- Each gripper link consists of two aluminium plates that swing together about a fixed pin. This piece joins the plates at that pin and is their bearing.
- Pin: hardened and ground, 4.00 mm, held at both ends in the housing.
- Plates: 4.5 mm thick, 10.4 mm wide, 6.0 mm bores with 0.3 mm chamfers, inner faces 9.2 mm apart. They must not turn on the piece.
- Housing slot: 20 mm wide, centred on the link. The plates must not rub on its walls.
- On some links a spring coil of 8 mm inside diameter lies round the middle. It tightens to 7.86 mm as the gripper shuts.
- Load: up to 400 N across the pin.
- Motion: 52° each way at about 150° a second, for 1 million cycles, greased.
- Volume: 2,000 a year.

A hard pin and a swinging load call for a bearing metal, so the hub is turned from phosphor bronze bar, reamed, and tinned all over. Its 4.03 mm bore has 0.03 mm of play on the pin before the plates go on. Their press fit closes it by about 0.012 mm under each plate, so there it runs with about 0.018 mm, which is still free.

It uses nearly the whole slot: 19.8 mm long, 0.1 mm short of each wall. The pin bears mainly under the two plates, where the bore is tighter, so the pressure is about 400 / (4 × 2 × 4.5) = 11 N/mm², which greased phosphor bronze carries at this slow swing. The hub's ends stand 0.8 mm beyond the plates, so bronze meets the wall and the plates stay at least 0.8 mm away.

The barrel between the plates is 9.2 mm long and sets their distance. At 7.5 mm diameter it gives each plate a shoulder 0.7 mm wide, of which 0.45 mm bears outside the chamfer of the plate's bore, and still passes inside the spring coil with 0.18 mm all round when the coil is tightest.

The ends are 6.03 mm in diameter, a press fit in the plates. Small chamfers start them straight. The part is the same from either end, so it can't be fitted the wrong way round.

The part in build123d (millimetres):

```python
"""Root hub."""

from build123d import *

LEAD_IN = 0.3  # chamfer round the outside of each end
TIGHT = 0.03  # goes on a shaft or bush that is pressed in
PIN_SLIP = 0.03
SLOT_Y = 10
LINK_GAP = 9.2
HUB_D, HUB_END_D, HUB_PLAY = 7.5, 6, 0.1
SHAFT_D = 4


def turned(points):
    """A half section (r, z) to revolve about Z."""
    with BuildSketch(Plane.XZ) as section:
        with BuildLine():
            Polyline(*points, close=True)
        make_face()
    return section.sketch


def stepped_section(bore_d, end_d, barrel_d, end):
    """A sleeve with a barrel between the link plates and a spigot in each."""
    half = [(barrel_d / 2, LINK_GAP / 2), (end_d / 2, LINK_GAP / 2), (end_d / 2, end - LEAD_IN), (end_d / 2 - LEAD_IN, end), (bore_d / 2, end)]
    return [(r, -z) for r, z in reversed(half)] + half


HUB_END = SLOT_Y - HUB_PLAY
HUB_BORE = SHAFT_D + PIN_SLIP

with BuildPart() as hub:
    revolve(turned(stepped_section(HUB_BORE, HUB_END_D + TIGHT, HUB_D, HUB_END)), Axis.Z)
    chamfer(hub.edges().filter_by(GeomType.CIRCLE).filter_by(lambda e: e.radius < HUB_BORE / 2 + 0.01), 0.2)

result = hub.part
```
